The operator's right eyepiece stands on a housing that swings about a pivot to suit the eye spacing. From the pivot's axis and the sloping roof under it: an 8 mm plate, which will follow the housing's outline, closes the underside and takes three M2 screws in its edge. It carries a prism that fills 9 to 25 mm above the roof and reaches 24 mm down the slope from the line between pivot and eye tube. The eye tube's axis is parallel to the pivot, 18.5 mm outward and 4.5 mm up the slope. The tube seats 52 mm above the roof and is centred by three screws on a 31 mm spigot, 9 mm high. The housing swings 3° outward and 52° inward, and must stay within 19 mm of the pivot on the inner side. A brow may push the eyepiece with 20 N. Annual need: 2,000.

The housing is a light-tight shell round glass, with one accurate spigot on top. It is die-cast in A380 with 2.5 mm walls and 1.5° of draft, then machined at the spigot and plate rebate, and painted.

In plan it is a drum of 25 mm radius round the eye tube, blended into a lobe of 17 mm radius that houses the prism's downhill side. The drum's centre is about 20 mm from the pivot. Swung fully inward, the drum comes 15 mm past the pivot, inside the 19 mm limit.

The eye tube stands on a flat crown 34 mm across, from which the outside slopes away. The 31 mm spigot is cored to about 24 mm for the light, which leaves more than 3 mm of wall under the centring screws.

Below, a rebate 7.4 mm deep takes the plate, which bears on the step at its end. The M2 screws enter from the side through countersunk holes. The rim ends 0.6 mm above the roof, so it does not rub.

The part in CadQuery (millimetres):

```python
"""Right prism housing."""

from math import acos, atan2, cos, sin, sqrt
import cadquery as cq

EYE_AT = (4.5, 18.5)
DRUM_AT, DRUM_R, LOBE_AT, LOBE_R, HEEL_R, WAIST_R = (3, 20), 25, (-20.5, 7.5), 17, 14, 14
DOME, DOME_EDGE = [(17, 0), (34.5, -7.5), (50, -19)], 3.5  # radius from the eye tube, and height from its seat
PRISM_PLATE_T, PRISM_RIM, PRISM_WALL, PRISM_REBATE, EYE_SEAT, SPIGOT_D, SPIGOT_H = 8, 0.6, 2.5, 2, 52, 31, 9


def blend_centre(a, ra, b, rb):
    """The point at ra from a and rb from b, to the left of the way from a to b."""
    way = b - a
    along = (ra**2 - rb**2 + way.Length**2) / (2 * way.Length)
    across = sqrt(ra**2 - along**2)
    u = way.normalized()
    return a + u * along + cq.Vector(-u.y, u.x, 0) * across


def countersunk(size, clear, depth, sink=0.1):
    """The seat of an ISO 10642 screw, driven along -X from the origin."""
    head = 1.12 * size
    neck = -sink - (head - clear / 2)
    return (
        cq.Workplane("XY")
        .polyline([(1, 0), (1, head), (-sink, head), (neck, clear / 2), (-depth, clear / 2), (-depth, 0)])
        .close()
        .revolve(360, (0, 0), (1, 0))
    )


def prism_plan(inset=0, z=0):
    """The left housing's: a drum round the eye tube, a wide lobe that blends into it, and a straight inner side along the pivot."""
    drum, lobe, heel = cq.Vector(*DRUM_AT, 0), cq.Vector(*LOBE_AT, 0), cq.Vector(0, 0, 0)
    angle = atan2(lobe.y, lobe.x) + acos((HEEL_R - LOBE_R) / lobe.Length)
    inward = cq.Vector(cos(angle), sin(angle), 0)
    waist = blend_centre(lobe, LOBE_R + WAIST_R, drum, DRUM_R + WAIST_R)
    hollow = blend_centre(drum, 2 * DRUM_R, heel, HEEL_R + DRUM_R)

    start = lobe + inward * (LOBE_R - inset)
    heel_start = heel + inward * (HEEL_R - inset)
    heel_end = heel + (hollow - heel).normalized() * (HEEL_R - inset)
    drum_start = drum + (hollow - drum).normalized() * (DRUM_R - inset)
    drum_end = drum + (waist - drum).normalized() * (DRUM_R - inset)
    lobe_start = lobe + (waist - lobe).normalized() * (LOBE_R - inset)
    return (
        cq.Workplane("XY", origin=(0, 0, z))
        .moveTo(start.x, start.y)
        .lineTo(heel_start.x, heel_start.y)
        .tangentArcPoint(heel_end, relative=False)
        .tangentArcPoint(drum_start, relative=False)
        .tangentArcPoint(drum_end, relative=False)
        .tangentArcPoint(lobe_start, relative=False)
        .tangentArcPoint(start, relative=False)
        .close()
    )


def prism_shape(wall=0):
    dome = [(r, EYE_SEAT + z - 1.2 * wall) for r, z in DOME]
    crown = (
        cq.Workplane("XZ", origin=(*EYE_AT, 0))
        .lineTo(dome[-1][0], 0)
        .lineTo(*dome[-1])
        .threePointArc(dome[1], dome[0])
        .lineTo(0, dome[0][1])
        .close()
        .revolve(360, (0, 0), (0, 1))
    )
    return (
        prism_plan(wall, PRISM_RIM)
        .extrude(EYE_SEAT, taper=1.5)
        .intersect(crown)
        .faces("%REVOLUTION")
        .edges()
        .fillet(DOME_EDGE - wall)
    )


def prism_casting():
    foot = (*EYE_AT, EYE_SEAT - 4)
    spigot = cq.Workplane("XY", origin=foot).circle(SPIGOT_D / 2).extrude(SPIGOT_H + 4)
    bore = cq.Workplane(obj=cq.Solid.makeCone(12.3, 11.7, SPIGOT_H + 4, pnt=cq.Vector(*foot)))
    return prism_shape().union(spigot).cut(bore).cut(prism_shape(PRISM_WALL))


def make_left_prism_housing():
    housing = prism_casting()
    housing = housing.cut(prism_plan(PRISM_REBATE).extrude(PRISM_PLATE_T))  # the plate's seat
    # On the housing's wall, around the eye tube and on the lobe.
    screw = countersunk(2, 2.4, 4, sink=0.3)
    for (x, y), r, angle in ((DRUM_AT, DRUM_R, 105), (DRUM_AT, DRUM_R, -15), (LOBE_AT, LOBE_R, 225)):
        housing = housing.cut(
            screw.translate((r - 0.1, 0, PRISM_PLATE_T / 2))
            .rotate((0, 0, 0), (0, 0, 1), angle)
            .translate((x, y, 0))
        )
    return housing


result = make_left_prism_housing().mirror("XZ")
```
